- Lets one arm of a hand lever swing 18° on a fixed post. 6,000 a year.
- Datum: the post's outer face, on the pivot axis; distances run outward.
- Arm: stainless, 4 mm thick, from 1.3 to 5.3 mm, with a 7.0 mm reamed hole.
- An M5 screw with an 8.5 mm head runs through into a thread in the post. It must be fully tight while the arm stays free.
- The arm may drift sideways and must not rub on the post.
- Load: up to 900 N radially, when the lever is lifted hard against its stops.
- Leather dust and damp; no regular oiling.
- Fitted by hand, without a press.

The screw has to clamp something other than the arm. The bush is 6 mm long, so its end stands 0.7 mm outside the arm, and the screw grips bush and post while the arm turns freely.

Phosphor bronze suits a stainless arm, since stainless rubbing on stainless tends to gall. At 900 N the pressure is 900 / (6.95 × 4) = 32 MPa, modest for slow swings.

The outside is 6.95 mm, giving 0.05 mm of play in the reamed hole and a fit by hand. The bore is 5.1 mm for the M5 screw.

A flange 1 mm thick sits against the post and keeps the arm off it, with 0.3 mm to spare. It is 10 mm across, the size of the bar itself, so the lathe only turns down the body, drills and parts off, all in one holding.

The model, in CadQuery:

```python
"""Pivot bush."""

import cadquery as cq

BUSH_D = 6.95
BUSH_BORE = 5.1
BUSH_L = 6
BUSH_FLANGE_D = 10
BUSH_FLANGE_T = 1

bush = cq.Workplane("XY").circle(BUSH_FLANGE_D / 2).extrude(BUSH_FLANGE_T)
bush = bush.union(cq.Workplane("XY").circle(BUSH_D / 2).extrude(BUSH_L))

result = bush.faces(">Z").workplane(origin=(0, 0, 0)).hole(BUSH_BORE)
```
